Two insulated power leads, 8.4 mm across, run side by side behind a steel panel. They must be held so that no pull reaches their welded ends. Design the lower half of the clamp, between panel and leads; a matching upper half closes on it at the leads' centreline.

Origin: on the panel's rear face, midway between the leads.
- The leads' axes are 47.5 mm apart and 24 mm off the panel.
- M5 threads in the panel lie on the line across the leads, 35 mm to each side.
- At one of the clamp's two places, a screw head 10 mm across and 4 mm high sits on the panel 3.1 mm from the origin, on the same line, and must stay clear.

In a short circuit a lead may be thrown at the panel; allow 800 N each. Two go into every product, so 4,000 a year.

A bar on two feet bridges the screw head and leaves 16 mm of height under its middle. The bar is 84 mm long, 14 mm wide and 8 mm thick, and each foot is 12 mm across round its screw hole.

The grooves lie 11 mm inside the feet, with only 3.9 mm of material under them, so the bar alone should not carry a fault. A rib 4 mm thick runs 20 mm inward from each screw, under the groove and down to the panel. At its thinner end, 3.4 mm thick and 14 mm long up to the foot, the 800 N makes about 17 MPa.

The grooves form half of an 8.2 mm bore, which squeezes the lead's insulation by 0.2 mm and grips it. Their ends flare so that no edge cuts in. BMC insulates and does not soften when the leads run warm. It is compression moulded, and all walls and holes have 1 degree of draft.

The model, in build123d:

```python
"""Cleat base. It bridges a screw head on the panel.

Origin: midway between the leads, on their centreline. The leads run along x, and the panel's rear face is at z = -24.
"""

from math import radians, tan
from build123d import *

DRAFT = 1
MOULD_R = 1
M3 = 3
M4 = 4
M5 = 5
CLEAR = {M3: 3.2, M4: 4.5, M5: 5.5}
BUSHINGS = ((-22.5, 255), (-17.5, 207.5))  # x, z of the leads' two bushings in the panel; the grooves lie level with them
BLOCK_WALL = 4
CLEAT_W = 14
CLEAT_T = 8
CLEAT_H = 24
CLEAT_SCREWS = 70
CLEAT_SEATS = BUSHINGS[0][1] - BUSHINGS[1][1]
CLEAT_BORE, CLEAT_FOOT_D, CLEAT_RIB_L = 8.2, 12, 20  # the bore squeezes a lead's insulation by 0.2


def level(z):
    return Plane.XY.offset(z)


def patch(u, v, radius=0):
    """A rectangle over the spans u and v."""
    with BuildSketch() as sketch:
        with Locations((sum(u) / 2, sum(v) / 2)):
            Rectangle(abs(u[1] - u[0]), abs(v[1] - v[0]))
        if radius:
            fillet(sketch.vertices(), radius)
    return sketch.sketch


def rounds(places, d):
    with BuildSketch() as sketch:
        with Locations(places):
            Circle(d / 2)
    return sketch.sketch


def about(middle, width):
    return (middle - width / 2, middle + width / 2)


def outline(*corners):
    """A polygon through (u, v) or (u, v, corner radius)."""
    with BuildSketch() as sketch:
        Polygon(*[c[:2] for c in corners], align=None)
        for u, v, radius in (c for c in corners if len(c) == 3):
            fillet(sketch.vertices().sort_by_distance((u, v, 0))[0], radius)
    return sketch.sketch


def drafted(plane, profile, depth, angle=DRAFT):
    """A moulded prism that narrows away from plane; a negative depth lies behind it."""
    with BuildPart() as prism:
        extrude(profile, abs(depth), dir=(0, 0, 1), taper=angle)
        if depth < 0:
            mirror(about=Plane.XY, mode=Mode.REPLACE)
    return plane * prism.part


def cleat_rounds(pitch, d):
    return rounds([(0, y) for y in about(0, pitch)], d)


def cleat_rooms(seats, screws, depth):
    """Two bell-mouthed seats for the leads, and two screw holes down to that depth, each at its pitch."""
    half, bore = CLEAT_W / 2, CLEAT_BORE / 2
    mouth = ((half + 2 * MOULD_R, 0), (half + MOULD_R, bore + MOULD_R), (half - MOULD_R, bore))
    with BuildPart() as seat:
        revolve(outline(*mouth, *[(-x, r) for x, r in reversed(mouth)]), Axis.X)
    with BuildPart() as rooms:
        with GridLocations(0, seats, 1, 2):
            add(seat.part)
        add(drafted(level(0), cleat_rounds(screws, CLEAR[M5] + 2 * depth * tan(radians(DRAFT))), -depth))
    return rooms.part


def cleat_bar(screws):
    with BuildPart() as bar:
        add(drafted(level(0), patch(about(0, CLEAT_W), about(0, screws + CLEAT_W), BLOCK_WALL), -CLEAT_T))
    return bar.part


seats = CLEAT_SEATS
screws = CLEAT_SCREWS
height = CLEAT_H

with BuildPart() as base:
    add(cleat_bar(screws))
    add(drafted(level(-CLEAT_T), cleat_rounds(screws, CLEAT_FOOT_D), CLEAT_T - height))
    for s in (-1, 1):
        rib = patch(about(0, BLOCK_WALL), (s * screws / 2, s * (screws / 2 - CLEAT_RIB_L)), MOULD_R)
        add(drafted(level(-CLEAT_T), rib, CLEAT_T - height))
    add(cleat_rooms(seats, screws, height), mode=Mode.SUBTRACT)

result = base.part
```
